One gloved hand carries a loaded animal trap by this handle, which folds flat when let go.

Datum: the axis and midpoint of a 2.5 mm wire along the middle of the roof. The handle swings about it.

- Bars 2.5 mm wide cross over the wire 28, 56 and 84 mm either side of the midpoint, with tops 3.45 mm above its axis. The handle lies on them. Further wires cross below at the same places.
- The wire is welded in before the handle is fitted, so the handle can't be threaded on.
- Proof load: 450 N, pulled upwards with the handle raised.
- Rain, frost and sun, -20 to 45 °C.
- 2,000 a year; the shop can pay for one simple tool at most.

The crossing bars decide where the legs go. At 128 mm apart and 12 mm wide, each drops its cheeks between the bars at 56 and 84 mm, with 0.75 mm to the nearer one. Slots 2.8 mm wide in the cheeks pass over the wire from above. A washer under a 4.2 mm screw then shuts the wire in, while the cheeks themselves take the pull.

The U measures 140 × 72 mm. It leaves 116 mm between the legs and, when raised, about 48 mm between the crossing bars and the grip, enough for a glove.

The section is an 11 mm deep channel, open below, with 2.5 mm walls that cool evenly. As a beam between the legs, the grip sees 450 × 128 / 4 = 14,400 N·mm, about 70 MPa, which PA6-GF30 can carry.

It is injection-moulded. Channel, cheeks, slots and screw holes all open downwards, so two mould halves are enough. The walls have 1° of draft, the screw holes half that.

The part in CadQuery (millimetres):

```python
"""Handle. The origin is on the roof wire that it swings about."""

import cadquery as cq

WIRE = 2.5  # rather than 2, which would yield when the loaded trap is carried
SET_DOWN = 0.3  # crossed wires sink into each other as they are welded
LAYER = WIRE - SET_DOWN
HANDLE_L = 140
HANDLE_REACH = 64
HANDLE_HEEL = 8
HANDLE_BAR, HANDLE_T, HANDLE_R, DRAFT, CHEEK_L = 12, 11, 14, 1, 21
HANDLE_WALL, ROOT_R, SEAT = 2.5, 1, WIRE + 0.3
UNDERSIDE_Z, CHEEK_Z, LEGS_APART = WIRE / 2 + LAYER, WIRE / 2 - SEAT, HANDLE_L - HANDLE_BAR
SCREW_X, BOSS_D, PILOT_HOLE = -5, 9, 3.6


def handle_outline(inset):
    """The U of the handle in plan, drawn in from all its edges."""
    heel = HANDLE_HEEL - inset
    x, y = HANDLE_R - HANDLE_REACH, HANDLE_L / 2 - HANDLE_R  # centre of the bends
    outer, inner = HANDLE_R - inset, HANDLE_R - HANDLE_BAR + inset
    return (
        cq.Workplane("XY", origin=(0, 0, UNDERSIDE_Z))
        .moveTo(heel, y + outer)
        .lineTo(x, y + outer)
        .tangentArcPoint((x - outer, y), relative=False)
        .lineTo(x - outer, -y)
        .tangentArcPoint((x, -y - outer), relative=False)
        .lineTo(heel, -y - outer)
        .lineTo(heel, -y - inner)
        .lineTo(x, -y - inner)
        .tangentArcPoint((x - inner, -y), relative=False)
        .lineTo(x - inner, y)
        .tangentArcPoint((x, y + inner), relative=False)
        .lineTo(heel, y + inner)
        .close()
    )


depth, drop = HANDLE_T - HANDLE_WALL, UNDERSIDE_Z - CHEEK_Z

handle = handle_outline(0).extrude(HANDLE_T, taper=DRAFT).faces(">Z").edges().fillet(HANDLE_WALL)

channel = handle_outline(HANDLE_WALL).extrude(depth, taper=DRAFT).faces(">Z").edges().fillet(ROOT_R)

cheeks = (
    cq.Workplane("XY", origin=(HANDLE_HEEL - CHEEK_L / 2, 0, UNDERSIDE_Z))
    .pushPoints(
        [
            (0, leg * LEGS_APART / 2 + side * (HANDLE_BAR - HANDLE_WALL) / 2)
            for leg in (-1, 1)
            for side in (-1, 1)
        ]
    )
    .rect(CHEEK_L, HANDLE_WALL)
    .extrude(-drop, taper=DRAFT)
)

bosses = (
    cq.Workplane("XY", origin=(SCREW_X, 0, UNDERSIDE_Z + depth))
    .rarray(1, LEGS_APART, 1, 2)
    .circle(BOSS_D / 2)
    .extrude(-depth - drop, taper=DRAFT)
)

pilot_holes = (
    cq.Workplane("XY", origin=(SCREW_X, 0, CHEEK_Z))
    .rarray(1, LEGS_APART, 1, 2)
    .circle(PILOT_HOLE / 2)
    .extrude(depth + drop, taper=DRAFT / 2)
)

seat = (
    cq.Workplane("XZ", origin=(0, 0, CHEEK_Z))
    .slot2D(2 * SEAT, SEAT, 90)
    .extrude(HANDLE_L / 2, both=True)
)

result = handle.cut(channel).union(cheeks).union(bosses).cut(pilot_holes).cut(seat)
```
